A drone's spray lance comes apart in the middle for transport. This nut, tightened by hand, draws the two halves together. Distances are in mm from the rear half's end face.

- The rear half has an M18 × 1 male thread, 3.4 long from that face. An O-ring with a 1 mm cord sits in a 16.6 mm groove, 4.2 behind the face, and stands out to 18.6. A 20 mm shoulder starts 5.9 behind.
- The front half has a 16.4 mm flange whose front side is 2 ahead of the face. A 14.9 mm neck follows, then a fixed 20 mm ring from 9.2 ahead.
- The nut stays on the front half and must move 5 forward to free it.
- A hose passes 14.5 from the axis.
- Hard landings bend the joint with 7 N·m.
- It must keep out spray and not shake loose.
- 150 a year.

The nut pulls on the flange through an inner web, 2 mm thick with a 15.2 mm hole that runs on the 14.9 mm neck. Bending by 7 N·m tips the flange on its edge and loads the web with up to 2 × 7,000 / (3π × 8.2²) = 22 N per mm of rim, or 37 MPa on the 0.6 mm of contact. Aluminium 6061 is enough and keeps weight off the lance.

In front of the web the bore widens to 20.3 mm, so the nut slides over the fixed ring when it is undone. Behind it lies the M18 × 1 thread, then a smooth 18.2 mm bore that squeezes the O-ring's cord by a fifth. The ring seals the nut's mouth, the clamped flange closes its front, and the ring's friction holds the nut. The mouth opens to 18.8 mm at 18°, which leads the ring in without cutting it.

At 22.6 mm outside and 14.7 mm long, the nut clears the hose by 3 mm. A smooth outside would give wet or gloved fingers too little grip to draw the halves tight against the ring's friction. So a straight knurl of 0.8 mm pitch runs along it, 22.6 mm over the crests and 0.35 mm deep, which leaves 0.8 mm of wall over the widest bore. All else is round, so the nut is turned from bar, and the knurl is rolled before the bores are cut.

CAD program (FreeCAD, mm):

```python
"""Lance nut, along x. The rear half's end face is at x = -384, and the front half lies toward -x."""

import FreeCAD as App
import Part
from FreeCAD import Vector

NUT_OUTSIDE = [(22, -393), (22.6, -392.7), (22.6, -378.6), (22, -378.3)]
NUT_INSIDE = [(20.3, -393), (20.3, -388), (15.2, -388), (15.2, -386), (18.3, -386), (18.3, -384), (18, -384), (18, -380.6), (18.2, -380.6), (18.2, -379.2), (18.8, -378.3)]
KNURL, KNURL_CUTTER, KNURL_AT = 88, 0.56, 11.35  # a straight knurl of 0.8 pitch, 0.35 deep: grooves, side of their square cutter, and its distance from the axis

X_AXIS = Vector(1, 0, 0)


def turned(outside, inside):
    """The half section between two outlines, to be revolved about the axis."""
    corners = [Vector(at, 0, d / 2) for d, at in outside + inside[::-1]]
    return Part.Face(Part.makePolygon(corners + corners[:1]))


def make_lance_nut():
    nut = turned(NUT_OUTSIDE, NUT_INSIDE).revolve(Vector(0, 0, 0), X_AXIS, 360)

    start, end = NUT_OUTSIDE[0][1] - 1, NUT_OUTSIDE[-1][1] + 1  # the cutter runs out past both ends
    cutter = Part.makeBox(end - start, KNURL_CUTTER, KNURL_CUTTER, Vector(start, -KNURL_CUTTER / 2, -KNURL_CUTTER / 2))
    cutter.rotate(Vector(0, 0, 0), X_AXIS, 45)
    cutter.translate(Vector(0, KNURL_AT, 0))
    grooves = [cutter.rotated(Vector(0, 0, 0), X_AXIS, i * 360 / KNURL) for i in range(KNURL)]
    return nut.cut(grooves)


result = make_lance_nut()
Part.show(result)
```
